A positioner's head swings on two journals of quenched and tempered 42CrMo4 steel, 69.92 mm across. We need the plain bearing for one of them.

It is pressed from the inner end into a steel cap with an 80 mm seat, 33 mm deep, which ends at a lip with a 73 mm opening. Measure from the seat's inner mouth. A steel shim ring, 90 mm outside and 2 mm thick, lies in the 3.5 mm between that mouth and the journal's shoulder; as the head shifts sideways, this ring must not rub on the cap.

The head swings up to 132 degrees at about 3 degrees per second. At worst the journal presses with 84 kN. Grease arrives through a groove round the journal, 3 mm wide. Spatter and dust are about. Running play should be 0.08 mm. Please plan for 120 a year.

High pressure, slow swinging and grease call for bronze. I turn the bush from cast phosphor bronze tube, bore and outside in one chucking, so that they are concentric.

It is 34 mm long: 33 fill the seat and 1 mm stands out at the inner end. The shim ring then runs on bronze instead of the cap. The bore's chamfers and the grease groove leave 34 - 2 - 3 = 29 mm to carry the journal. The pressure is 84,000 / (70 × 29) = 41 MPa, which is still acceptable at this speed.

The outside is 80.08 mm, a press fit of 0.08 in the seat. Pressing closes the bore by about 0.06, so I turn it to 70.06. It ends at 70.00 and leaves the wanted 0.08 mm on the journal, without reaming after assembly.

All edges have 1 mm chamfers, outside to start the press fit and inside to lead in the journal. The grease groove is in the journal, so the bore stays plain, though the 3 mm over the groove carry no load.

The part in CadQuery (millimetres):

```python
"""Trunnion bush. z = 0 is the end that stands out; the seat's inner mouth is at z = 1, and the lip at z = 34."""

import cadquery as cq

PRESS = 0.08  # bronze bush in its bore
BUSH_CLOSE = 0.06  # by so much its own bore closes as it is pressed in
LEAD_IN = 1
ARM_T = 25
JOURNAL_D = 70
CAP_FLANGE_T = 12
CAP_BUSH_D = 80
CAP_LIP = 4
BUSH_PROUD = 1


def sleeve(outside, bore, length):
    """A sleeve with a through bore from z = 0 to length, with a lead-in at both mouths."""
    return (
        cq.Workplane("XY")
        .circle(outside / 2)
        .circle(bore / 2)
        .extrude(length)
        .edges("%CIRCLE")
        .chamfer(LEAD_IN)
    )


CAP_BUSH_L = ARM_T + CAP_FLANGE_T - CAP_LIP

bush = sleeve(CAP_BUSH_D + PRESS, JOURNAL_D + BUSH_CLOSE, CAP_BUSH_L + BUSH_PROUD)

result = bush
```
